Holding brake of a small robot joint: a pin rises beside the motor shaft and must catch a piece that turns with it. If power fails at full speed, that piece stops dead while the shaft slips on.

Datum: the shaft's axis, and the lower friction lining's face at z = 0.

- Shaft 18 mm in diameter, up to 3,750 rpm.
- Two lining rings, 26 mm outside, pinch the piece from both sides and slip at 0.5 N m. Their spring's setting is shimmed to suit.
- Pin axis at radius 35; its head is 10 mm across. Lowered, the head ends at z = −0.5. Raised, it covers z = −0.5 to 2.
- The shaft may turn half a turn at most before it is caught.
- Fixed posts stand outside radius 34.5.
- Low inertia matters, since the piece's own energy hits the pin.
- 300 a year.

The blow comes from the piece's own inertia, so it should be little more than a hub with arms. I laser-cut it from 1.2 mm spring steel.

Two opposite spokes are the fewest that catch within half a turn. At 3,750 rpm they leave the pin 8 ms between passes to rise. They end at radius 33, which overlaps the pin's head by 3 mm and clears the posts by 1.5 mm.

The hub is 26 mm across, to match the linings, with an 18.2 mm bore that turns freely on the shaft.

I estimate the blow at 700 N, to be tested. Each spoke tapers from 10 mm through 5 mm to 2.2 mm, so that it bends along its length and soaks up the energy. At the 5 mm width, about 7 mm from the contact, the stress is 700 × 7 × 6 / (1.2 × 5²) = 980 MPa. Mild steel would stay bent. Radii of 4 mm ease the spokes into the hub.

The model, in FreeCAD:

```python
"""Small brake star. The lower lining's face, z = 0 in the brief, lies at z = 19.2 here."""

from math import hypot, sin, tan
import FreeCAD as App
import Part
from FreeCAD import Vector

# motor and shafts
bearing = (20, 32, 7)
# brake, encoders and board
star, star_r, spoke = (19.2, 20.4), 33, (10, 5, 2.2)
spoke_root = 4
pin_angle = 120
LINING_WIDTH = 4
STAR_SPOKES = 2
end_r = bearing[0] / 2 - 1


def mirrored(points):
    """Half an outline, closed by its image in the x axis."""
    return [*points, *((x, -y, *rest) for x, y, *rest in reversed(points))]


def corners(points):
    """Each corner of a closed outline, with its size and the directions to its two neighbours."""
    for before, (x, y, *size), after in zip([points[-1], *points], points, [*points[1:], points[0]]):
        corner = Vector(x, y, 0)
        yield corner, sum(size), (Vector(*before[:2], 0) - corner).normalize(), (Vector(*after[:2], 0) - corner).normalize()


def outline(points):
    """A face through corners (x, y) or (x, y, radius)."""
    runs = []
    for corner, r, back, on in corners(points):
        half = back.getAngle(on) / 2
        runs.append([corner + back * (r / tan(half)), corner + (back + on).normalize() * (r / sin(half) - r), corner + on * (r / tan(half))] if r else [corner])
    edges = []
    for run, following in zip(runs, [*runs[1:], runs[0]]):
        if len(run) == 3:
            edges.append(Part.Arc(*run).toShape())
        if (run[-1] - following[0]).Length > 1e-4:
            edges.append(Part.LineSegment(run[-1], following[0]).toShape())
    return Part.Face(Part.Wire(edges))


hub, (root, waist, tip) = end_r + LINING_WIDTH, spoke
start = hub - 2.5
thickness = star[1] - star[0]
axis = Vector(0, 0, 1)

# the spokes taper for an even stress
arm = outline(mirrored([(start, -root / 2), ((start + 2 * star_r) / 3, -waist / 2, 20), (star_r, -tip / 2, 0.8)])).extrude(axis * thickness)
arms = [arm.rotated(Vector(0, 0, 0), axis, i * 360 / STAR_SPOKES) for i in range(STAR_SPOKES)]
part = Part.makeCylinder(hub, thickness).multiFuse(arms).removeSplitter()
roots = [e for e in part.Edges if e.BoundBox.ZLength > thickness / 2 and hypot(e.CenterOfMass.x, e.CenterOfMass.y) < hub + 1]
part = part.makeFillet(spoke_root, roots)
part = part.cut(Part.makeCylinder(end_r + 0.1, thickness))

part.Placement = App.Placement(Vector(0, 0, star[0]), App.Rotation(axis, pin_angle + 180 / STAR_SPOKES))

result = part
Part.show(result)
```
